Our shaking incubator needs a loose pan on the chamber floor to catch media that drips from the shaker. The user draws it out by hand and wipes it with 70% ethanol.

The floor runs 415 mm from the mouth back to a baffle. It is flat for 480 mm of its 550 mm width, then curves up into the side walls at 35 mm radius. The shaker's lowest parts are 31 mm above the floor, and the pan has to slide out beneath them.

Drips fall from slots that reach 256.5 mm to each side of the centre line, between 64 and 334 mm behind the mouth. If all twelve flasks break, their 230 ml each should stay in the pan.

It sees 80 °C in use and up to 120 °C when the chamber bakes itself out. We need 600 a year.

Twelve flasks hold 12 × 0.23 = 2.8 litres. The pan is 531 x 389 mm at the rim and 20 mm high, so inside it takes about 510 × 368 × 19 mm = 3.6 litres. It still slides out with 11 mm to spare under the shaker.

The sides slope at 45°. The foot then stays close to the flat 480 mm of the floor while the rim reaches out over the curves. Upright sides 531 mm apart would ride up on them. With the pan centred, a rim 520 mm wide would be enough: its inner edge would lie 2 mm outside the outermost drips. But nothing keeps the pan centred: at that width it could stand 12 mm to one side, against the wall, and drips from the far slots would then fall up to 10 mm outside it. At 531 mm the rim still reaches 1.5 mm past the far drips when the pan stands against a wall. The foot runs 3 mm onto the curve on each side, which lifts it by only 0.1 mm.

I draw it in one stroke from 0.91 mm stainless 304, because a folded pan would have corner seams that hold media. The floor's corners have a 25 mm radius and its edge is rounded at 7 mm inside, so a cloth reaches everywhere. It is powder coated black. A raw cut would leave the rim with a sharp 45° edge where the fingers pull, so both its corners are rounded at 0.4 mm before coating.

CAD program (CadQuery, mm):

```python
"""Drip pan. The origin is under the middle of its foot, 206 mm behind the chamber's mouth; y runs to the back, z up."""

from math import radians, tan
import cadquery as cq

THIN = 0.91
DRIP_W = 532  # to the rim's sharp corner; the rounding takes 0.6 off each side
DRIP_L = 390
DRIP_H = 20


def drip_form(inset, top):
    """The drip pan's outside (inset 0) or inside, filled up to the height top."""
    shrink = inset * tan(radians(22.5))
    base = (
        cq.Sketch()
        .rect(DRIP_W - 2 * (DRIP_H + shrink), DRIP_L - 2 * (DRIP_H + shrink))
        .vertices()
        .fillet(25 - shrink)
    )
    return (
        cq.Workplane("XY", origin=(0, 0, inset))
        .placeSketch(base)
        .extrude(top - inset, taper=-45)
        .faces("<Z")
        .edges()
        .fillet(8 - inset)
    )


# the inside is carried on past the rim
result = drip_form(0, DRIP_H).cut(drip_form(THIN, DRIP_H + 10))
# both corners of the rim are rounded for the fingers
result = result.faces(">Z").edges().fillet(0.4)
```
